A solid rubber tyre has to be carried on the hub of a small combat robot. Datum: the hub's flange face, z outward along the axle.

- Hub: 50 mm flange behind z = 0, a 21.9 mm spigot in front, and four M4 threads on a 38 mm circle.
- Tyre: 125 mm outside, 35 wide, from z = −22 to 13. Free bore 97.5 mm, with a groove 9 mm wide and 2 deep round its middle.
- A gear housing reaches in from behind: 60 mm across up to z = −21, then 36 mm up to z = −7.
- Loads: 1000 N radially on the tyre in a landing, and 3.6 N m of drive torque. The tyre also slides sideways whenever the robot spins.
- The tyre is changed in the pits.
- Two a year.

The wheel has to sit over the gear housing, so it is a dish: a 5 mm web on the hub's face and a rim reaching 21 mm back from it. It is turned from acetal bar, which takes knocks well and is light.

The rim is 100 mm across, 33 wide and 7 thick. The tyre is stretched onto it by 2.5%. A bead 104 mm across and 9 wide fills the tyre's groove and stops it walking off when it slides sideways. The bead's 45° flanks let the tyre ride over it when it is changed.

Inside, the 86 mm dish leaves 18 mm round the hub's flange. The corners between web and rim are filled with a 2 mm bevel on both faces.

The 22 mm bore sits on the spigot and carries the landing: 1000 / (22 × 4.5) = 10 MPa. The screws in the four 4.5 mm holes pass the torque, 3.6 / (4 × 0.019) = 47 N a screw.

The model, in FreeCAD:

```python
"""Wheel centre. The hub's flange face, z = 0 in the brief, lies at z = WEB_Z = 48 here."""

import FreeCAD as App
import Part
from FreeCAD import Vector
from math import cos, radians, sin

M3 = 3
M4 = 4
M5 = 5
CLEAR = {2: 2.4, M3: 3.4, M4: 4.5, M5: 5.5}
LEAD_IN = 0.5
HUB_SPIGOT = 22
HUB_PCD = 38
WEB_Z = 48
WEB_T = 5
TYRE_W = 35
TYRE_Z = 26
RIM_D, RIM_W, DISH_D, DISH_R = 100, 33, 86, 2
BEAD_D = 104
BEAD_W = 9
RIM_Z = TYRE_Z + (TYRE_W - RIM_W) / 2


def polar(radius, angle):
    return (radius * cos(radians(angle)), radius * sin(radians(angle)))


WHEEL_SCREWS = [polar(HUB_PCD / 2, 45 + 90 * k) for k in range(4)]


def turned(profile):
    """A half section (radius, z) about the z axis."""
    points = [Vector(r, 0, z) for r, z in profile]
    section = Part.Face(Part.makePolygon(points + points[:1]))
    return section.revolve(Vector(0, 0, 0), Vector(0, 0, 1), 360)


c, rim, dish, bore = LEAD_IN, RIM_D / 2, DISH_D / 2, HUB_SPIGOT / 2
middle, far, ramp = RIM_Z + RIM_W / 2, RIM_Z + RIM_W, (BEAD_D - RIM_D) / 2
centre = turned([(bore + c, WEB_Z), (dish - DISH_R, WEB_Z), (dish, WEB_Z - DISH_R), (dish, RIM_Z + 1), (dish + 1, RIM_Z), (rim - 1, RIM_Z), (rim, RIM_Z + 1),
                 (rim, middle - BEAD_W / 2), (rim + ramp, middle - BEAD_W / 2 + ramp), (rim + ramp, middle + BEAD_W / 2 - ramp), (rim, middle + BEAD_W / 2),
                 (rim, far - 1), (rim - 1, far), (dish + 1, far), (dish, far - 1), (dish, WEB_Z + WEB_T + DISH_R), (dish - DISH_R, WEB_Z + WEB_T),
                 (bore, WEB_Z + WEB_T), (bore, WEB_Z + c)])
holes = [Part.makeCylinder(CLEAR[M4] / 2, WEB_T + 2, Vector(x, y, WEB_Z - 1)) for x, y in WHEEL_SCREWS]

result = centre.cut(holes)
Part.show(result)
```
